The pedestal carries the turning upper body of a two-armed laboratory robot. Heights run from the floor, x and y from the waist axis, with +y to the rear.

- Waist drive: seats at z 900 in a 142 mm pilot, with eight M6 bolts on a 158 mm circle (first at 22.5° from +x) and a 6 mm dowel on that circle at −x. It hangs 71 mm below its seat.
- The neck above is 234 mm across. A 4 mm notch in its lower edge, at +y, marks the waist's zero and needs its match in the pedestal.
- Floor: M16 anchors at x ±220, y −47.5 and 232.5; 12 mm pins at (−190, 282.5) and (200, 292.5); stops at x −252.5 and y 347.5.
- Rear connector panel: 170 x 340 mm, centred at y 230, z 250, facing 18° upward, with ten M4 screws 9 mm inside its edge. Its connectors need 120 x 285 mm behind it.
- Earth: an M4 screw inside that panel's opening, at x −58 and 55 mm down the panel from its centre, in a gap between the connectors. Its seat is bare metal, 9 mm below the panel's.
- Four cable bundles need holding near z 500.
- Loads: 1.2 kN weight, 820 N m tilt, 600 N m twist.
- Wiped with disinfectant; 100 a year.

The middle of the four anchors lies 92.5 mm behind the waist axis, so the column has to lean. I make it a hollow cone, 432 mm across at the foot and 234 at the top, whose centre moves 81 mm forward on the way up. Cast iron suits a piece that stands still: it is stiff and cheap, and a sand mould forms the cone, the panel's pad and the cable bar in one pour.

The wall is 14 mm. At the neck 820 N m gives only 820,000 / (π × 110² × 14) = 1.5 MPa, so stiffness counts, not strength. The waist seat is 22 mm thick and takes 14 mm of M6 thread. The sole has a 380 mm opening through which the core is held and the sand comes out.

The foot is 25 mm thick, with eight 18 mm holes, of which the anchors use four. Three pads stand 5 mm proud of its edge, so only they need milling to meet the stops. A 12 mm bar crosses the inside at z 500, with a finger for each bundle. Paint covers all but the milled seats.

The part in build123d (millimetres):

```python
"""Pedestal."""

import math
from dataclasses import dataclass
from functools import cache
from build123d import *

WAIST_Z = 900
LEAD_IN = 0.5
PITCH = {2: 0.4, 3: 0.5, 4: 0.7, 5: 0.8, 6: 1.0, 8: 1.25, 16: 2.0}
CLEAR = {2: 2.2, 3: 3.4, 4: 4.5, 5: 5.5, 6: 6.6, 16: 18}
WASHER = {3: (7, 0.6), 4: (9, 0.8), 5: (10, 1), 6: (12, 1.6)}  # ISO 10673 N, captive on the screws that bear on castings: outside, thickness
DOWEL_L = {3: 12, 4: 16, 5: 16, 6: 20}  # ISO 2338 m6, pressed into H7 holes
SLOT_PLAY, SLOT_RUN = 0.06, 0.8  # the slot that takes the waist drive's dowel is so much wider and longer than the dowel
NOTCH_D, NOTCH_DEPTH = 4, 2  # two notches face each other across each joint at its zero; they give the motor's pole pair, and the encoder the rest


@dataclass(frozen=True)
class Actuator:
    """One frame size. Its z runs toward the output from the face that seats on the link."""
    size: int
    gear_d: float
    gear_pcd: float
    screw: int
    bolt_length: int
    ring_h: float  # the gear's fixed ring
    gear_h: float
    output_d: float
    output_pcd: float
    output_holes: int
    flange_t: float
    frame_d: float
    stator_d: float
    stator_bore: float
    stack: float
    winding: float
    rotor_bore: float
    hub_d: float  # the frame's bearing hub; the yoke's cup reaches over it, and carries the magnets' flux
    shaft_d: float
    bore: float
    bearing_d: float
    bearing_w: float
    oil_seal_d: float
    core_h: float  # the brake's field core
    seal_d: float  # the joint's outer lip seal
    seal_w: float
    key: float  # square, and half sunk in the thin shaft
    key_l: float

    output_z = property(lambda a: a.flange_t + a.gear_h)
    ring_z = property(lambda a: a.flange_t + a.ring_h)
    spline_d = property(lambda a: a.size * 2.54)
    cam_z = property(lambda a: a.output_z - 13)
    cam_pcd = property(lambda a: a.shaft_d + 6)
    cam_pilot = property(lambda a: a.bore + 3 - 0.04)
    hub_back = property(lambda a: -a.stack / 2 - 1)
    bearing_z = property(lambda a: a.hub_back + 1.5)
    spacer_z = property(lambda a: a.bearing_z + a.bearing_w)
    spacer_l = property(lambda a: a.hub_front - a.bearing_w - a.spacer_z)
    hub_front = property(lambda a: a.collar_z - 1)
    collar_d = property(lambda a: a.shaft_d + 14)  # the shaft's collar carries the cam, and the oil seal runs on its rim
    collar_z = property(lambda a: a.cam_z - COLLAR_L)
    oil_seal_z = property(lambda a: a.collar_z + 1)
    seal_rim = property(lambda a: a.oil_seal_z + OIL_SEAL_W + LEAD_IN)  # the frame's front edge
    nose_d = property(lambda a: a.shaft_d + 17)  # the wave generator's land for the gear's front seal
    brake_hub_d = property(lambda a: a.shaft_d + 8)
    stack_front = property(lambda a: MOTOR_FLOOR - 1 - a.winding)
    stack_back = property(lambda a: a.stack_front - a.stack)
    brake_front = property(lambda a: a.stack_back - a.winding - 1.5)
    frame_back = property(lambda a: a.brake_front - BRAKE_STACK)
    brake_back = property(lambda a: a.frame_back - a.core_h)
    board_z = property(lambda a: a.brake_back - BOARD_POST)
    disc_z = property(lambda a: a.board_z - BOARD_T - DISC_GAP)
    back = property(lambda a: a.brake_back - ENCODER_H)
    disc_d = property(lambda a: a.shaft_d + 17)
    lead_r = property(lambda a: max(a.stator_d / 2 - 6.5, (a.disc_d + MOTOR_SOCKET) / 2 + 2))  # the sockets stand 2 clear of the code disc at least
    tie_pcd = property(lambda a: (a.frame_d + a.stator_d) / 2)
    board_r = property(lambda a: a.shaft_d / 2 + 11.5)  # the board's middle line
    liner_d = property(lambda a: a.bore - 1.4)
    liner_slit_l = property(lambda a: a.bore // 4 + 12)
    guide_d = property(lambda a: a.liner_d + 0.3)  # the next link's bore, in which the liner's far end runs
    guide_core = property(lambda a: a.bore - 5)
    seal_z = property(lambda a: a.flange_t + 2)
    seat_ring = property(lambda a: 2.5 * a.screw + 6)  # depth of the link's wall round the pilot
    seat_thread = property(lambda a: max(2 * a.screw + 2, 9))
    cable_hole = property(lambda a: a.bore + 8)
    spot_d = property(lambda a: WASHER[a.screw][0] + 1)
    dowel_l = property(lambda a: DOWEL_L[a.screw])
    dowel_out = property(lambda a: 1.5 * a.screw)  # how far the output's dowels stand into the next link
    clock_out = property(lambda a: (a.dowel_l - a.flange_t) / 2)  # and the dowel through the frame into link and gear
    dowel_slot = property(lambda a: (a.screw + SLOT_RUN, a.screw + SLOT_PLAY))
    output_slot_depth = property(lambda a: a.dowel_out + 0.5)
    clock_slot_depth = property(lambda a: a.clock_out + 0.5)
    clock = property(lambda a: circle_of(a.gear_pcd, [180]))

    @property
    def output_dowels(self):
        """Two dowels between the threads. They back up the screws' grip, and the link fits one way only."""
        return circle_of(self.output_pcd, [way * (90 - 180 / self.output_holes) for way in (1, -1)])

    @property
    def bend_screws(self):
        """The output threads that a bend joint, the waist or a tool flange takes: all twelve at shoulder and elbow, else eight."""
        return circle_of(self.output_pcd, GEAR_BOLTS if self.output_holes == 16 else [30 * k for k in range(12) if k % 3 or self.size < 40])

    @property
    def roll_screws(self):
        """The eight that a roll joint takes: three under the cover, five in the open."""
        step = 360 / self.output_holes
        return circle_of(self.output_pcd, [-step, 0, step, *(180 + k * step for k in range(-2, 3))])


SIZE_40 = Actuator(size=40, gear_d=170, gear_pcd=158, screw=6, bolt_length=55, ring_h=34, gear_h=51, output_d=135, output_pcd=122, output_holes=12,
                   flange_t=9, frame_d=142, stator_d=125, stator_bore=97, stack=20, winding=6, rotor_bore=87, hub_d=79.5,
                   shaft_d=55, bore=48, bearing_d=72, bearing_w=9, oil_seal_d=78, core_h=18, seal_d=186, seal_w=8, key=4, key_l=36)
MOTOR_FLOOR = 2
BRAKE_STACK = 7
ENCODER_H = 11
BOARD_POST = 1
BOARD_T = 1.6
DISC_GAP = 2.4
COLLAR_L = 10.5
OIL_SEAL_W = 4
MOTOR_SOCKET = 8
GEAR_BOLTS = [22.5 + 45 * k for k in range(8)]
COVER_SCREW = 4
SPOT_FACE = 1.5
STOCK = 2.5  # left on cast faces that are milled
FOOT, FOOT_W, FOOT_T, FOOT_CORNER, FOOT_Y = 500, 495, 25, 110, 92.5
ANCHOR_OUT, ANCHOR_ALONG, ANCHOR_SPOT = 220, 140, 34
FOOT_DOWELS, FOOT_DOWEL_D = ((-190, 190), (200, 200)), 12
DATUM_PAD, DATUM_PROUD = (70, 18), 5  # the milled pads on the foot's edge that lie against the cell's stops: long, high
DATUM_BACK = 90  # one is on the side, and two so far from the middle of the back
NECK_R = 117
CONE = ((20, 216, 81), (110, 200, 67.5), (255, 172, 42.5), (410, 145, 18.6), (490, 133, 8.2), (570, 125, 1.8), (680, 121.1, 0), (800, 118.9, 0), (930, 116.4, 0))
PEDESTAL_WALL, PEDESTAL_TOP = 14, 22
PANEL = (170, 340)
PANEL_RIM = 18
PANEL_CORNER = 20
PANEL_Y, PANEL_Z, PANEL_TILT, PAD_MARGIN, PAD_STEP = 230, 250, 18, 8, 4
EARTH_EAR, EARTH_EAR_T, EARTH_SUNK, EARTH_SPOT = 16, 10, 9, 12  # the cast ears for the earth screws of pedestal and torso
PEDESTAL_EARTH = (58, -55)
TIE_BAR, TIE_FINGER, TIE_STEP = 12, (6, 12, 26), 16  # cast bars with a finger for each harness tie
PEDESTAL_BAR = (14, 500)
TRUNK_X = {"left": TIE_STEP, "right": -TIE_STEP, "torso": 0, "waist": 3 * TIE_STEP}  # where each harness is tied
UPRIGHT = Plane((0, 0, 0), x_dir=(0, 1, 0), z_dir=(0, 0, 1))
BASE_PANEL = Plane(Pos(0, PANEL_Y, PANEL_Z) * Rot(0, 0, 180) * Rot(90 - PANEL_TILT, 0, 0))
WAIST = Plane.XY.offset(WAIST_Z)


def polar(radius, angle):
    return radius * math.cos(math.radians(angle)), radius * math.sin(math.radians(angle))


def circle_of(pcd, angles):
    return [polar(pcd / 2, angle) for angle in angles]


def broken(profile):
    """A half section of (r, z) corners; a third number chamfers that corner."""
    out = []
    for before, here, after in zip([profile[-1], *profile], profile, [*profile[1:], profile[0]]):
        if len(here) == 2:
            out.append(here)
            continue
        for other in (before, after):
            share = here[2] / math.dist(here[:2], other[:2])
            out.append((here[0] + (other[0] - here[0]) * share, here[1] + (other[1] - here[1]) * share))
    return out


def turned(profile, plane=Plane.XY, mode=Mode.ADD, rounds=()):
    """Revolves a half section about the plane's normal; rounds: (corner, radius)."""
    with BuildSketch(Plane(plane.origin, x_dir=plane.x_dir, z_dir=-plane.y_dir)) as section:
        with BuildLine():
            Polyline(broken(list(profile)), close=True)
        make_face()
        for corner, radius in rounds:
            fillet(section.vertices().sort_by_distance((*corner, 0))[0], radius)
    revolve(section.sketch, Axis(plane.origin, plane.z_dir), mode=mode)


def tube(outside, inside, z0, z1, plane=Plane.XY, mode=Mode.ADD):
    turned([(inside / 2, z0), (outside / 2, z0), (outside / 2, z1), (inside / 2, z1)], plane, mode)


def drilled(plane, points, d, depth):
    """Holes that go in against the plane's normal."""
    with Locations(plane), Locations(*points):
        Cylinder(d / 2, depth, align=(Align.CENTER, Align.CENTER, Align.MAX), mode=Mode.SUBTRACT)


def tapped(plane, points, thread, depth):
    """Blind threads, with the tap drill three pitches deeper."""
    drilled(plane, points, thread, depth)
    drilled(plane, points, thread - PITCH[thread], depth + 3 * PITCH[thread])


def slot_angle(points):
    """The slots for two dowels lie along the line through both; the slot for one points at the axis."""
    (x0, y0), (x1, y1) = [*points, (0, 0)][:2]
    return math.degrees(math.atan2(y1 - y0, x1 - x0))


def slotted(plane, points, size, depth):
    """Slots for dowels: the pilot centres the piece, and their flanks clock it."""
    with BuildSketch(plane) as slots, Locations(*points):
        SlotOverall(*size, rotation=slot_angle(points))
    extrude(slots.sketch, amount=-depth, mode=Mode.SUBTRACT)


def zero_notch(plane, point):
    """A half-round notch in the edge of the face that lies in the plane."""
    with Locations(plane), Locations(point):
        Cylinder(NOTCH_D / 2, 2 * NOTCH_DEPTH, mode=Mode.SUBTRACT)


def facing(z, way=1):
    """A plane at height z that keeps x, and looks up or down."""
    return Plane((0, 0, z), x_dir=(1, 0, 0), z_dir=(0, 0, way))


def even(rows, count):
    """Rows at even steps, on curves that pass through the given ones and never overshoot them."""
    steps = [math.hypot(b[0] - a[0], max(abs(v - u) for u, v in zip(a[1:4], b[1:4]))) for a, b in zip(rows, rows[1:])]
    rates = [[(v - u) / h for u, v in zip(a, b)] for a, b, h in zip(rows, rows[1:], steps)]
    slopes = [rates[0], *([2 * p * q / (p + q) if p * q > 0 else 0 for p, q in zip(a, b)] for a, b in zip(rates, rates[1:])), rates[-1]]
    out = []
    for i in range(count):
        s, k = i * sum(steps) / (count - 1), 0
        while k < len(steps) - 1 and s > steps[k]:
            s, k = s - steps[k], k + 1
        t, h = s / steps[k], steps[k]
        out.append([(1 + 2 * t) * (1 - t) ** 2 * a + t * (1 - t) ** 2 * h * p + t * t * (3 - 2 * t) * b + t * t * (t - 1) * h * q
                    for a, b, p, q in zip(rows[k], rows[k + 1], slopes[k], slopes[k + 1])])
    return out


def flowing(rows, plane, wall=0, count=16):
    """A smooth solid along the plane's normal through rows (along, half width, low, high, fullness); with wall, the room inside it."""
    wires = []
    for along, half, low, high, full in even([(*row, 2)[:5] for row in rows], count):
        points = []
        for k in range(24):
            c, s = polar(1, 15 * k)
            reach = (abs(c) ** full + abs(s) ** full) ** (-1 / full)
            points.append(plane.from_local_coords(((low + high) / 2 + ((high - low) / 2 - wall) * c * reach, (half - wall) * s * reach, along)))
        wires.append(Wire([Edge.make_spline(points, periodic=True, parameters=list(range(25)))]))
    return Solid.make_loft(wires)


def blend(part, solid, radius):
    """Adds a solid, and rounds the valley where it meets what is there."""
    add(solid)
    if radius:
        fillet(part.edges(Select.NEW), radius)


def cone_rows():
    return [(z, r, y - r, y + r) for z, r, y in CONE]


@cache
def pedestal_body():
    with BuildPart() as body:
        with BuildSketch(), Locations((0, FOOT_Y)):
            RectangleRounded(FOOT_W, FOOT, FOOT_CORNER)
        extrude(amount=FOOT_T, taper=3)
        fillet(body.edges().group_by(Axis.Z)[-1], 6)
        blend(body, flowing(cone_rows(), UPRIGHT, count=20), 14)
        with BuildSketch(), Locations(Pos(-FOOT_W / 2, FOOT_Y) * Rot(0, 0, 90), *(Pos(way * DATUM_BACK, FOOT_Y + FOOT / 2) for way in (-1, 1))):
            Rectangle(DATUM_PAD[0], 2 * (DATUM_PROUD + STOCK))
        extrude(amount=DATUM_PAD[1], taper=3)
        with BuildSketch(BASE_PANEL.offset(PAD_STEP)), Locations((0, PANEL[1] / 2 + 6)):  # the connector pad
            RectangleRounded(PANEL[0] + 12, PANEL[1] + 160, PANEL_CORNER + 6, align=(Align.CENTER, Align.MAX))
        extrude(amount=-70, taper=-8)
        split(bisect_by=Plane.XY, keep=Keep.TOP)
    return body.part


def actuator_seat(a, plane, depth):
    """The pilot bore, the threads and the dowel slot that take an actuator."""
    r = a.frame_d / 2
    turned([(0, 0), (r + LEAD_IN, 0), (r, -LEAD_IN), (r, -depth - 1), (0, -depth - 1)], plane, Mode.SUBTRACT)
    tapped(plane, circle_of(a.gear_pcd, GEAR_BOLTS), a.screw, a.seat_thread)
    slotted(plane, a.clock, a.dowel_slot, a.clock_slot_depth)


ANCHORS = [(x * ANCHOR_OUT, FOOT_Y + y * ANCHOR_ALONG) for x in (-1, 1) for y in (-1, 1)]
FOOT_HOLES = ANCHORS + [(x * ANCHOR_ALONG, FOOT_Y + y * ANCHOR_OUT) for x in (-1, 1) for y in (-1, 1)]
PANEL_SCREWS = [(u * (PANEL[0] - PANEL_RIM) / 2, v * 96) for u in (-1, 1) for v in (-1.5, -0.5, 0.5, 1.5)] + [(0, v * (PANEL[1] - PANEL_RIM) / 2) for v in (-1, 1)]
PANEL_OPENING = (PANEL[0] - 2 * PANEL_RIM, PANEL[1] - 2 * PANEL_RIM, 12)
WAIST_NOTCH = (0, NECK_R)


def tie_bar(bar, fingers=(-TIE_STEP, 0, TIE_STEP)):
    with Locations((0, *bar)):
        Box(400, TIE_BAR, TIE_BAR, mode=Mode.SUBTRACT)
        with Locations(*((x, 0) for x in fingers)):
            Box(*TIE_FINGER, align=(Align.CENTER, Align.CENTER, Align.MIN), mode=Mode.SUBTRACT)


def earth_ear(opening, point):
    """Leaves metal for an ear that stands out from the side of an opening."""
    with BuildSketch(opening.offset(SPOT_FACE - EARTH_SUNK)) as ear:
        outward = Vector(point).normalized() * EARTH_EAR / 2
        SlotCenterPoint(Vector(point) + outward, point, EARTH_EAR)
    extrude(ear.sketch, amount=-SPOT_FACE - EARTH_EAR_T, dir=opening.z_dir, mode=Mode.SUBTRACT)


def earth_seat(opening, point):
    drilled(opening, [point], EARTH_SPOT, EARTH_SUNK)
    drilled(opening, [point], COVER_SCREW, EARTH_SUNK + EARTH_EAR_T)


def pedestal_room():
    foot_r, foot_y = CONE[0][1] - PEDESTAL_WALL - 12, CONE[0][2]
    with BuildPart() as room:
        add(flowing(cone_rows(), UPRIGHT, PEDESTAL_WALL, count=20))
        split(bisect_by=WAIST.offset(-PEDESTAL_TOP), keep=Keep.BOTTOM)
        tube(2 * foot_r, 0, -50, FOOT_T, Plane((0, foot_y, 0)))
        tube(SIZE_40.frame_d - 8, 0, -PEDESTAL_TOP - 1, 10, WAIST)
        with BuildSketch(BASE_PANEL.offset(PAD_STEP)):
            RectangleRounded(*PANEL_OPENING)
        extrude(amount=-70)
        earth_ear(BASE_PANEL, PEDESTAL_EARTH)
        tie_bar(PEDESTAL_BAR, TRUNK_X.values())
    return room.part


with BuildPart() as part:
    add(pedestal_body())
    split(bisect_by=WAIST, keep=Keep.BOTTOM)
    for outward, size in (((-1, 0, 0), FOOT_W), ((0, 1, 0), FOOT)):
        split(bisect_by=Plane((0, FOOT_Y, 0), z_dir=outward).offset(size / 2 + DATUM_PROUD), keep=Keep.BOTTOM)
    with Locations(BASE_PANEL), Locations((0, -PANEL[1] / 2 - PAD_MARGIN)):
        Box(PANEL[0] + 60, PANEL[1] + 40, 2 * PAD_STEP, align=(Align.CENTER, Align.MIN, Align.MIN), mode=Mode.SUBTRACT)
    add(pedestal_room(), mode=Mode.SUBTRACT)
    actuator_seat(SIZE_40, WAIST, PEDESTAL_TOP)
    drilled(WAIST, circle_of(SIZE_40.gear_pcd, GEAR_BOLTS), SIZE_40.screw - PITCH[SIZE_40.screw], PEDESTAL_TOP)
    drilled(facing(FOOT_T), FOOT_HOLES, CLEAR[16], FOOT_T)
    drilled(facing(FOOT_T + 5), FOOT_HOLES, ANCHOR_SPOT, 5 + SPOT_FACE)
    drilled(facing(FOOT_T), [(x, FOOT_Y + y) for x, y in FOOT_DOWELS], FOOT_DOWEL_D, FOOT_T)
    tapped(BASE_PANEL, PANEL_SCREWS, COVER_SCREW, 9)
    earth_seat(BASE_PANEL, PEDESTAL_EARTH)
    zero_notch(WAIST, WAIST_NOTCH)

result = part.part
```
